This plate is the floor of a six-armed drone. Arms, batteries and landing gear all fasten to it. Datum: its centre, with arms at 0°, 60° and so on, and battery bays halfway between.

- Arm brackets, on top: M3 at 152.5 mm along each arm, 15 mm either side. Each pair carries up to 450 N in the plate's plane.
- A folded arm comes to rest on the plate's edge, 165.85 mm out; its forked heel is 31 mm wide over its two feet.
- Cable tie at each arm: 118 mm out, 0.5 and 9.5 mm to the left.
- Battery bays: 2.9 mm tapping screws from below, at 171 mm along each bay's axis, 57.2 mm left and 45.2 mm right.
- Circuit board: six 4.2 mm standoffs on a 160 mm circle, from 14°.
- Cover below: 4.2 mm nuts at (±72.5, ±24).
- Landing-gear hangers below: M2.5 at (±66.5, ±110) and (±86.5, ±110). Packs slide over two of these, so the top stays flush.
- As light as possible; 300 a year.

Everything joins this part in one plane, so it is a flat sheet, routed from phenolic laminate. That needs no tooling at 300 a year, and the sheet insulates below the circuit board.

The flush hanger screws set the thickness. In 2.5 mm, a sunk M2.5 hole leaves 1.15 mm of straight wall below its cone. At the arms, 450 N on two M3 screws gives 450 / (2 × 3 × 2.5) = 30 MPa of bearing pressure.

The outline has six lobes that reach 177 mm, 6 mm beyond the bay screws. Between them it is cut back to flats at 165.85 mm, where the folded arms land. The flats are 46 mm wide before their corners are rounded, so both feet of the heel bear fully.

Six windows of about 57 × 58 mm under the batteries and a 56 mm hole in the middle take out weight. A 12 mm rim stays outside each window.

CAD program (CadQuery, mm):

```python
"""Lower plate."""

from math import atan2, cos, degrees, hypot, radians, sin
import cadquery as cq


def polar(radius, angle):
    return radius * cos(radians(angle)), radius * sin(radians(angle))


def swung(point, angle):
    """A point turned about the origin."""
    return polar(hypot(*point), degrees(atan2(point[1], point[0])) + angle)


def bolt_circle(diameter, count, first=0):
    return [polar(diameter / 2, first + 360 * k / count) for k in range(count)]


def four(x, y):
    return [(x, y), (-x, y), (-x, -y), (x, -y)]


CLEAR = {2: 2.4, 2.5: 2.9, 3: 3.4, 4: 4.5}
SUNK_HEAD = 2.24  # ISO 10642 head, in thread diameters
ARMS = 6
PLATE = 2.5
LOBE_R, LOBE_HALF, HEEL_STOP_R = 177, 57, 165.85
TIE_R, TIE_Y = 118, 5  # bridge for each arm's cable tie
BOARD_POSTS = bolt_circle(160, ARMS, 14)
LOWER_EARS = four(72.5, 24)
BAY_OFFSET = 6
BAY_POST = (171, 51.2)
HINGE_R = 170
BRACKET_SCREWS = [(-17.5, 15), (-17.5, -15)]
HANGER_Y = 110
UPPER_RAIL = (95.5, 480)
HANGER_SCREWS = [-29, -9]


def shifted(spots, by):
    return [(x + by[0], y + by[1]) for x, y in spots]


def at_arms(spots):
    return [swung(spot, 60 * k) for k in range(ARMS) for spot in spots]


def at_bays(spots):
    return at_arms([swung((x, y + BAY_OFFSET), 30) for x, y in spots])


BAY_SCREWS = [BAY_POST, (BAY_POST[0], -BAY_POST[1])]
HANGER_HOLES = [spot for x in HANGER_SCREWS for spot in four(UPPER_RAIL[0] + x, HANGER_Y)]


def plate_outline(edge):
    """Six lobes under the batteries, cut back to edge at the arms."""
    lobe = [swung((LOBE_R, BAY_OFFSET + side * LOBE_HALF), 30) for side in (-1, 1)]
    return at_arms([(edge, -23), (edge, 23), *lobe])


def from_axis(edge):
    return hypot(edge.Center().x, edge.Center().y)


plate = (
    cq.Workplane("XY")
    .polyline(plate_outline(HEEL_STOP_R))
    .close()
    .extrude(PLATE)
    # lobe corners, then arm corners
    .edges("|Z")
    .filter(lambda e: from_axis(e) > 175)
    .fillet(3)
    .edges("|Z")
    .filter(lambda e: from_axis(e) < 175)
    .fillet(4)
)

# windows
plate = plate.cut(cq.Workplane("XY").circle(56 / 2).extrude(PLATE))
window = (
    cq.Workplane("XY")
    .box(165 - 108, 30 + 28, PLATE, centered=(True, True, False))
    .edges("|Z")
    .fillet(8)
    .translate(((108 + 165) / 2, (30 - 28) / 2, 0))
)
for k in range(ARMS):
    plate = plate.cut(window.rotate((0, 0, 0), (0, 0, 1), 30 + 360 * k / ARMS))

plate = (
    plate.faces(">Z")
    .workplane(origin=(0, 0, 0))
    .pushPoints(at_arms([(TIE_R, TIE_Y + side * 4.5) for side in (-1, 1)]))
    .hole(4.2)
    .pushPoints(at_arms(shifted(BRACKET_SCREWS, (HINGE_R, 0))) + at_bays(BAY_SCREWS))
    .hole(CLEAR[3])
    .pushPoints(BOARD_POSTS + LOWER_EARS)
    .hole(4.2)
    .pushPoints(HANGER_HOLES)
    .cskHole(CLEAR[2.5], SUNK_HEAD * 2.5, 90)
)

result = plate
```
